This tube carries a powered hook beside the wearer's forearm splint and houses the battery. Datum: centre of the front mouth, x rearward, angles from z toward y.

- Wrist receiver, bonded in: 44.5 mm diameter for 18 mm, then a 39.6 mm tail to x = 33; its 54 mm flange lies on the mouth.
- Its latch, at 140°, is 8 mm wide and swings out to radius 25 as far back as x = 27. A thumb presses it at x = 5, radius 28.
- The splint's rounded edge, 34 mm radius, passes 2 mm off a 58 mm circle at x = 73, 40.4° and x = 269, 18.5°. An M4 sleeve nut, 6 mm shank and 12 mm head, is tightened there from inside with a 3 mm key.
- Battery holder: 51.6 mm diameter, slid in from the rear, its end face at x = 313; screws at x = 306, 85° and 225°.
- Sensor leads enter near x = 290, 28°.
- Load: 60 N across the axis, 168 mm ahead of the mouth.
- 20 a year.

The load bends the tube most at the front splint mount: 60 N × 241 mm = 14.5 N m. A 58 mm tube with a 3 mm wall has 6,780 mm³, so 2.1 MPa, or about 2.5 MPa with the mount's holes. PETG bears this across its layers, so the tube can be printed upright, 320 mm tall, with all its seats in one piece and no mould.

It stands on its mouth. Behind the 44.7 mm receiver seat the bore narrows to 40 mm over a 3 mm cone, steep enough to print without support, then widens to 52 mm for the battery holder.

Two pads are hollowed to the splint's 34 mm radius. Inside, each has a flat boss for the nut's head, and a 7 mm hole in the wall opposite lets the key in. The latch gets a 9 mm channel under a 3.5 mm roof, and a 20 mm hollow for the thumb. An 8 mm hole passes the leads.

CAD program (build123d, mm):

```python
"""Black tube."""

import math
from build123d import *

BLACK_D, BLACK_BORE, BLACK_L = 58, 52, 320
WHITE_D = 64
CORE_BORE = 40
SEAT_D, SEAT_L = 44.7, 22  # bonded seat of the receiver
LATCH_ANGLES = (270, 300, 300)
LATCH_W = 8
LATCH_SLOT_X = (8, 29)
LATCH_SPRING_X = 5
LATCH_ROOF, THUMB_HOLLOW = 25.5, (20, 24)  # in the tube: the latch's channel, and the hollow's diameter and floor
LEAD_IN = 0.5
ELECTRIC_ROLL = 40
PRINT_PLAY = 0.3
TAPER_RUN = 300
SHELL_T = 2
END_FLAT = 0.495  # the end flats stop short of their middles, where a closed form has its seam
DARK_R, DARK_CORE = 34, (3.5, 13)  # six bends about the edges of a tapered hexagon
DARK_X, DARK_ROLL, DARK_MOUNTS, PAD_H = 7, 4, ((66, 40.4), (262, 18.5)), 2  # each mount: x on the splint, degrees round the tube
PAD_D = 14
DARK_STUD = (4, 8)
DARK_NUT_R = 22.5
KEY_HOLE_D = 7
SLEEVE_NUTS = {4: (6, 10, 12, 1.5, 3, 7.5), 5: (7, 15, 14, 1.8, 4, 12.3)}  # sleeve and its length, head and its height, key, depth of thread
LEAD_HOLE = (285, -12)
GROMMET = (10, 7, 14, 1.5)  # hole, bore, flange, its thickness
CRADLE_X = 313
CRADLE_SKIRT = 14
CRADLE_ROLL, CRADLE_SCREWS = 205, (20, 160)  # the pack lies away from the splint; degrees from the cradle's y
THREADS = {2: (0.4, 2.2), 2.5: (0.45, 2.7), 3: (0.5, 3.4), 4: (0.7, 4.5), 5: (0.8, 5.5)}


def polar(radius, angle, centre=(0, 0)):
    return centre[0] + radius * math.cos(math.radians(angle)), centre[1] + radius * math.sin(math.radians(angle))


def corner_edges(corners, closed=True):
    """Lines through corners (coordinates, then a radius), joined by tangent arcs."""
    points, stations = [Vector(*corner[:-1]) for corner in corners], []
    for k, (point, corner) in enumerate(zip(points, corners)):
        if not corner[-1]:
            stations.append((point, None, point))
            continue
        back, on = (points[k - 1] - point).normalized(), (points[(k + 1) % len(points)] - point).normalized()
        half = math.radians(back.get_angle(on)) / 2
        leg = corner[-1] / math.tan(half)
        stations.append((point + back * leg, point + (back + on).normalized() * corner[-1] * (1 / math.sin(half) - 1), point + on * leg))
    edges = []
    for k, (start, middle, end) in enumerate(stations):
        if k or closed:
            edges.append(Edge.make_line(stations[k - 1][2], start))
        if middle is not None:
            edges.append(Edge.make_three_point_arc(start, middle, end))
    return edges


def outline(corners):
    face = Face(Wire(corner_edges(corners)))
    return face if face.normal_at().Z > 0 else -face


def oblong(x0, x1, y0, y1, radius=0):
    return outline([(x0, y0, radius), (x1, y0, radius), (x1, y1, radius), (x0, y1, radius)])


def boss(at, along, d, length, mode=Mode.ADD):
    with Locations(Plane(at, z_dir=along)):
        Cylinder(d / 2, length, align=(Align.CENTER, Align.CENTER, Align.MIN), mode=mode)


def bore(at, along, d, depth, lead_in=0):
    boss(at, along, d, depth, Mode.SUBTRACT)
    if lead_in:
        with Locations(Plane(at, z_dir=along)):
            Cone(d / 2 + lead_in, d / 2, lead_in, align=(Align.CENTER, Align.CENTER, Align.MIN), mode=Mode.SUBTRACT)


def revolve_x(profile, mode=Mode.ADD, side=1):
    """A profile of (diameter, x), drawn on one side of the axis and turned about x."""
    revolve(outline([(x, side * d / 2, 0) for d, x in profile]), Axis.X, mode=mode)


class Form:
    """A sheet laid round a row of rollers along x, anticlockwise seen from +x. A roller is (y, z, radius of the sheet's outer face), and on a tapered
    form also its y and z at x = TAPER_RUN; a negative radius bends the other way. The first and the last roller only aim the end flats.
    The flat pattern's x runs along the form, its y round it from the middle of flat number base."""

    def __init__(self, rollers, thick, base=0):
        self.thick, self.base, self.radii = thick, base, [roller[2] for roller in rollers]
        self.axes = [Axis((0, y, z), (TAPER_RUN, far[0] - y, far[1] - z) if far else (1, 0, 0)) for y, z, _, *far in rollers]
        self.outward = []
        for a, b, ra, rb in zip(self.axes, self.axes[1:], self.radii, self.radii[1:]):
            step = b.position - a.position
            step -= a.direction * step.dot(a.direction)
            side_way, lean = step.normalized(), (ra - rb) / step.length
            self.outward.append(side_way.cross(a.direction) * math.sqrt(1 - lean**2) + side_way * lean)
        out = self.outward[base]
        middle = (self.touch(base, base, 0) + self.touch(base + 1, base, 0)) / 2
        self.plane = Plane(middle, Vector(1, 0, 0) - out * out.X, -out)
        self.bends = {way: list(self.unroll(way)) for way in (1, -1)}

    def touch(self, roller, flat, x):
        return self.axes[roller].position + self.axes[roller].direction * x + self.outward[flat] * self.radii[roller]

    def unroll(self, way):
        """Each bend on one side of the base: where it starts in the flat, the way across it, its allowance, angle, inner radius and axis, and the flat beyond."""
        plane = self.plane
        for k in range(self.base + 1, len(self.outward)) if way > 0 else range(self.base, 0, -1):
            axis, radius = self.axes[k], self.radii[k]
            before, after, sense = self.outward[k - 1], self.outward[k], math.copysign(1, radius)
            angle = sense * (sense * math.degrees(math.atan2(before.cross(after).dot(axis.direction), before.dot(after))) % 360)
            allowance = math.radians(angle) * (radius - self.thick / 2)
            side_way = plane.z_dir.cross(axis.direction) * way
            start = plane.to_local_coords(axis.position - plane.z_dir * radius)
            flat_way = Vector(side_way.dot(plane.x_dir), side_way.dot(plane.y_dir))
            plane = Plane(axis.position + turned(plane.origin - side_way * allowance - axis.position, axis, way * angle), turned(plane.x_dir, axis, way * angle), turned(plane.z_dir, axis, way * angle))
            yield start, flat_way, allowance, angle, min(abs(radius), abs(radius - self.thick)), axis, plane

    def point(self, x, y, depth=0.0):
        """Where a point of the flat pattern comes to lie, depth under the outer face."""
        spot, plane = Vector(x, y, depth), self.plane
        for way, bends in self.bends.items():
            for start, side_way, allowance, angle, _, axis, beyond in bends:
                into = (spot - start).dot(side_way)
                if into <= 0:
                    break
                if into < allowance:
                    return axis.position + turned(plane.from_local_coords(spot - side_way * into) - axis.position, axis, way * angle * into / allowance)
                plane = beyond
            if plane is not self.plane:
                break
        return plane.from_local_coords(spot)

    def seat(self, x, y, depth=0.0):
        """A place on the sheet, with z toward its inside."""
        origin = self.point(x, y, depth)
        inward, along = self.point(x, y, depth + 1) - origin, self.point(x + 0.1, y, depth) - origin
        return Plane(origin, along - inward * along.dot(inward), inward).location

    def like(self, other, x, y):
        """The point of this sheet's pattern that lies over or under a point of another sheet's."""
        spot = moved = Vector(x, y)
        for way, bends in other.bends.items():
            for (start, side_way, allowance, *_), own in zip(bends, self.bends[way]):
                moved += side_way * (own[2] - allowance) * min(max((spot - start).dot(side_way) / allowance, 0), 1)
        return moved.X, moved.Y

    def nearest(self, point):
        """The point of the pattern that comes to lie at a point near the spine."""
        x, y = point.X, 0
        for _ in range(8):
            off = Plane(self.seat(x, y)).to_local_coords(point)
            x, y = x + off.X, y + off.Y
        return x, y

    def blank(self, x0, x1):
        """The untrimmed sheet: flats extruded, bends revolved."""
        panels, last = [], len(self.outward) - 1
        for k, out in enumerate(self.outward):
            a, b = (1 - END_FLAT if k == 0 else 0), (END_FLAT if k == last else 1)
            corners = [self.touch(k, k, x) * (1 - share) + self.touch(k + 1, k, x) * share for x, share in ((x0, a), (x1, a), (x1, b), (x0, b))]
            panels.append(Solid.extrude(Face(Wire.make_polygon(corners)), out * -self.thick))
        for k, bend in enumerate(self.bends[-1][::-1] + self.bends[1], 1):
            a, b, inward = self.touch(k, k - 1, x0), self.touch(k, k - 1, x1), self.outward[k - 1] * -self.thick
            axis = Axis(self.axes[k].position, self.axes[k].direction * math.copysign(1, bend[3]))
            panels.append(Solid.revolve(Face(Wire.make_polygon([a, b, b + inward, a + inward])), abs(bend[3]), axis))
        return panels[0].fuse(*panels[1:], tol=1e-5)

    def wrap(self, pattern):
        """The flat pattern as formed, its edges square to the sheet."""
        face, fences = pattern.face(), []
        for wire in face.wires():
            walls = []
            for edge in wire.edges():
                steps = max(2, math.ceil(edge.length / min(4, min(map(abs, self.radii)) / 4))) * (1 if edge.geom_type == GeomType.LINE else 2)
                spots = [edge @ (k / steps) for k in range(steps + 1)]
                rails = [Edge.make_spline([self.point(p.X, p.Y, depth) for p in spots], parameters=list(range(steps + 1))) for depth in (-0.2, self.thick + 0.2)]
                walls.append(Face.make_surface_from_curves(*rails))
            fences.append(Shell(walls))
        box, rim = face.bounding_box(), face.outer_wire().edges().sort_by(SortBy.LENGTH)[-1]
        inside = next(p for side in (0.5, -0.5) if face.is_inside(p := rim @ 0.5 + (rim % 0.5).cross(Vector(0, 0, side))))
        sheet, kept = self.blank(box.min.X - 12, box.max.X + 25), self.point(inside.X, inside.Y, self.thick / 2)
        for fence in fences:
            sheet = next(s for s in sheet.split(fence, keep=Keep.ALL) if s.is_inside(kept))
        return sheet


def turned(vector, axis, angle):
    about, cos, sin = axis.direction, math.cos(math.radians(angle)), math.sin(math.radians(angle))
    return vector * cos + about.cross(vector) * sin + about * (about.dot(vector) * (1 - cos))


def dark_form(proud, thick, from_seam=False, lift=1):
    """A layer whose outer face stands proud of the dark shell's, unrolled from the spine or from the seam."""
    angles = [(240 if from_seam else 60) + 60 * k for k in range(8)]
    sizes = [lift if angle % 360 == 60 else 1 for angle in angles]
    return Form([(*polar(DARK_CORE[0] * size, angle), DARK_R + proud, *polar(DARK_CORE[1] * size, angle)) for angle, size in zip(angles, sizes)], thick, 3)


def frame_along(origin, direction):
    return Plane(origin, direction, direction.cross(Vector(0, 1, 0))).location


def dark_place():
    """The splint on the black tube: its lower bend crosses the tube and lies on two pads."""
    (x0, _), (x1, _) = DARK_MOUNTS
    front, rear = (Vector(0, *polar(BLACK_D / 2 + PAD_H + DARK_R, 90 - angle)) for _, angle in DARK_MOUNTS)
    run = rear - front + Vector(math.sqrt((x1 - x0) ** 2 - (rear - front).length ** 2), 0, 0)
    return frame_along(front + Vector(DARK_X + x0, 0, 0), run) * Rot(DARK_ROLL, 0, 0) * frame_along(DARK_BEND.position + DARK_BEND.direction * x0, DARK_BEND.direction).inverse()


def moved(place, *point):
    return (place * Pos(*point)).position


DARK_FORM = dark_form(0, SHELL_T)
DARK_BEND = DARK_FORM.axes[3]
DARK_ON_TUBE = dark_place()
DARK_HOLES = [DARK_FORM.nearest(moved(DARK_ON_TUBE.inverse(), DARK_X + x, *polar(BLACK_D / 2 + PAD_H, 90 - angle))) for x, angle in DARK_MOUNTS]
DARK_SEATS = [DARK_ON_TUBE * DARK_FORM.seat(*hole) for hole in DARK_HOLES]


def tube_profile(d, inside, length):
    cone = (inside - CORE_BORE) / 2
    return [(SEAT_D + 2 * LEAD_IN, 0), (d - 1, 0), (d, 0.5), (d, length - 0.5), (d - 1, length), (inside + 1, length), (inside, length - 0.5),
            (inside, SEAT_L + 5 + cone), (CORE_BORE, SEAT_L + 5), (CORE_BORE, SEAT_L + 3), (SEAT_D, SEAT_L), (SEAT_D, LEAD_IN)]


def nut_seat(place, tube_bore, d):
    """A flat boss inside the tube for a sleeve nut, whose head looks along z, and a hole for the key in the wall opposite"""
    seat, (shank, _, head, *_) = Plane(place), SLEEVE_NUTS[d]
    height = tube_bore / 2 - math.hypot(seat.origin.Y, seat.origin.Z) + LEAD_IN
    with Locations(place):
        Cone(head / 2 + height, head / 2 + 1, height, align=(Align.CENTER, Align.CENTER, Align.MAX))
    bore(seat.origin, -seat.z_dir, shank + PRINT_PLAY, 12)
    bore(seat.origin + seat.z_dir * tube_bore / 2, seat.z_dir, KEY_HOLE_D, tube_bore)


def latch_way(angle, x=0):  # on the underside
    half = LATCH_W / 2 + LEAD_IN
    extrude(Rot(angle - 90, 0, 0) * oblong(-1, x + LATCH_SLOT_X[1], -half, half), amount=LATCH_ROOF, mode=Mode.SUBTRACT)
    bore((x + LATCH_SPRING_X, *polar(THUMB_HOLLOW[1], angle)), (0, *polar(1, angle)), THUMB_HOLLOW[0], WHITE_D)


DARK_NUTS = [seat * Pos(0, 0, DARK_NUT_R - BLACK_D / 2 - PAD_H) * Rot(180, 0, 0) for seat in DARK_SEATS]


def spot(place, *point):
    return list(moved(place, *point))


def way(place, *direction):
    return list(moved(place, *direction) - place.position)


with BuildPart() as tube:
    revolve_x(tube_profile(BLACK_D, BLACK_BORE, BLACK_L))
    for seat, place in zip(map(Plane, DARK_SEATS), DARK_NUTS):  # pads under the splint
        with Locations(seat.offset(1)):
            Cone(PAD_D / 2 + PAD_H + 1, PAD_D / 2 - 2, PAD_H + 3, align=(Align.CENTER, Align.CENTER, Align.MAX))
        nut_seat(place, BLACK_BORE, DARK_STUD[0])
    bend = DARK_BEND.located(DARK_ON_TUBE)
    for x, _ in DARK_MOUNTS:
        bore(bend.position + bend.direction * (x - PAD_D), bend.direction, 2 * DARK_R, 2 * PAD_D)
    lead = Plane(DARK_ON_TUBE * DARK_FORM.seat(*LEAD_HOLE))
    bore(lead.origin, -lead.z_dir, GROMMET[1] + 1, 12)
    latch_way(LATCH_ANGLES[0] + ELECTRIC_ROLL)
    for angle in CRADLE_SCREWS:
        bore((CRADLE_X - CRADLE_SKIRT / 2, 0, 0), (0, *polar(1, angle + CRADLE_ROLL)), THREADS[3][1], BLACK_D)

result = tube.part
```
